The removable side panel of an oven cabinet needs a stop at its top edge and something for its latch and its safety screw to hold on to. Depths count inward from the panel's outer face, heights down from the underside of the roof sheet, at mid-panel.

Requirements:
- Stop the panel's top fold, which reaches 16 deep at 24 down.
- Give the latch's hook, 10 wide, a face to pull on at depth 17.5. The hook reaches up to 38.5 down; its shank crosses at 55.5 down and must stay free.
- Take an M4 screw from outside, 32 down, whose spacer of 8 diameter ends at depth 16.
- Bear a pull of 30 N on the hook.
- Hang from the roof sheet.
- Dry, indoors; 300 a year.

One angle can be stop, strike and nut carrier at once. It is laser-cut from 1.5 mm DC01 and bent once. The 20 mm leg lies under the roof for spot welds; the other hangs down with its outer face at depth 16, where panel fold and spacer meet it.

The thickness puts the back face at 17.5, just where the hook pulls. It also settles the strength: 30 N at 45 mm on a strip 60 wide gives 60 MPa in 1.5 mm sheet, but 135 MPa in 1 mm, close to yield for this steel.

The hanging leg ends 45 down. That leaves the hook 6.5 mm of overlap and stays 10.5 mm above its shank. A 5.4 hole at 32 down takes an M4 clinch nut from the inside, so the screw can be driven with one hand.

The part in CadQuery (millimetres):

```python
"""Panel catch. x runs inward from depth 16, y along the panel from its middle, z up from the underside of the roof sheet."""

import cadquery as cq

CLINCH = {4: (5.4, 7.9, 2), 6: (8.7, 11, 4)}  # shank, body, height
HEIGHT = 665
FOOT_H = 30
SHEET = 1
BEND_R = 2
ROOF = FOOT_H + HEIGHT
SIDE_LATCH_Z = 606.5
SIDE_LATCH = (30, 85)
SIDE_SCREW_Z = 662
CATCH_T = 1.5

bottom = SIDE_LATCH_Z + SIDE_LATCH[1] / 2 - ROOF + SHEET

p = (
    cq.Workplane("XZ")
    .polyline([(20, 0), (0, 0), (0, bottom), (CATCH_T, bottom), (CATCH_T, -CATCH_T), (20, -CATCH_T)])
    .close()
    .extrude(30, both=True)
)
p = p.edges(cq.selectors.NearestToPointSelector((CATCH_T, 0, -CATCH_T))).fillet(BEND_R)
p = p.edges("|Y and <X and >Z").fillet(BEND_R + CATCH_T)

screw_hole = (
    cq.Workplane("YZ", origin=(0, 0, SIDE_SCREW_Z - ROOF + SHEET))
    .circle(CLINCH[4][0] / 2)
    .extrude(CATCH_T)
)

result = p.cut(screw_hole)
```
